Four of these hold the two side guides of a carton conveyor, two to each guide, so 240 a year are needed. Each guide is 1560 mm long; its two rods are 1040 mm apart, 260 mm from its ends. One end is fixed for good to the back of a 2 mm stainless strip. The rod then passes square through a 25 mm thick round post, which is drilled to suit and clamps it; from the strip's back to the post's middle is 116 mm on one side of the lane and 176 mm on the other. For narrower cartons each guide must move 65 mm further in. A carton or a leaning hand pushes with up to 200 N on a guide.

The longer side decides, with the guide moved 65 mm in. A hand that leans on the very end of the guide loads the rod next to it with 200 x 1300 / 1040 = 250 N. This acts 228.5 mm from the post's face and bends the rod with 57.1 N m. In a 12 mm round bar that is 337 MPa, and the end gives by about 5 mm. Annealed 304 yields at about 200 MPa and would stay bent, so the bar must be cold-drawn, with a proof strength of at least 400 MPa. The weld softens it only near the strip, where the bending is slight. Such a solid bar is enough, and it lets a screw clamp it anywhere without denting a thin wall.

At 266 mm long, it reaches 90 mm past the middle of the farther post. The guide can then move in by 77 mm before the rod's end enters the post. The same length serves the nearer post, so all four are alike.

I take cold-drawn bright bar in stainless steel 304, ordered with that proof strength. It welds to the stainless strip without a change of metal, slides through the post as bought, and has no coating to scrape off. Sawing to length and a chamfer of 1 mm on the free end are the only cuts; there are no holes or threads. That end sticks out up to 137 mm beyond the post, where a sharp sawn edge could cut a hand, and its burr could jam in the post's hole. The welded end stays square.

The model, in OpenSCAD:

```openscad
// Guide rod.

$fn = 96;

GUIDE_ROD_D = 12;
GUIDE_ROD_LENGTH = 266;
CHAMFER = 1;

// the free end is chamfered
rotate_extrude()
    polygon([
        [0, 0],
        [GUIDE_ROD_D / 2, 0],
        [GUIDE_ROD_D / 2, GUIDE_ROD_LENGTH - CHAMFER],
        [GUIDE_ROD_D / 2 - CHAMFER, GUIDE_ROD_LENGTH],
        [0, GUIDE_ROD_LENGTH]
    ]);
```
